A welded steel fixture holds two car seats on a shaking table. It has two upright cross walls of 10 mm plate, 730 mm apart between their facing sides, on a 6 mm floor plate. In the middle each wall rises to a tower 224 mm wide and 312 mm high above the floor, and this part ties the two towers together, standing fore and aft 68 mm to one side of the centreline. Allow for a 1 kN push on a wall's top, fore or aft. The fixture is used indoors and left bare; the yearly need is 24.

As a brace in its own plane the rib is hardly stressed. A 1 kN push at 312 mm height bends a section 730 mm long and 10 mm thick with 0.4 MPa. So welding and stock set the thickness, not strength: 10 mm S235 matches the walls, takes the same fillets and nests in the same sheet.

It is a plain rectangle, 730 × 302 mm. The length fills the bay, so both ends and the foot can be welded. The top stays 10 mm below the towers, which leaves a step where the end welds can finish short of the walls' top edge. It is laser-cut, with no holes and no bends.

The model, in build123d:

```python
"""Tower rib, drawn flat: x runs aft from the front wall, y up from the floor plate."""

from build123d import *

STEEL_T = 10
WALL_YS = (-600, 140)
TOWER_H = 312


def oblong(x0, x1, y0, y1):
    return [(x0, y0), (x1, y0), (x1, y1), (x0, y1)]


BAY = WALL_YS[1] - WALL_YS[0] - STEEL_T
height = TOWER_H
outline = oblong(0, BAY, 0, height - 10)
thickness = STEEL_T
holes = ()
corner = 0

with BuildPart() as piece:
    with BuildSketch() as blank:
        Polygon(*outline, align=None)
        if corner:
            fillet(blank.vertices(), corner)
        for d, places in holes:
            with Locations(*places):
                Circle(d / 2, mode=Mode.SUBTRACT)
    extrude(amount=thickness)

result = piece.part
```
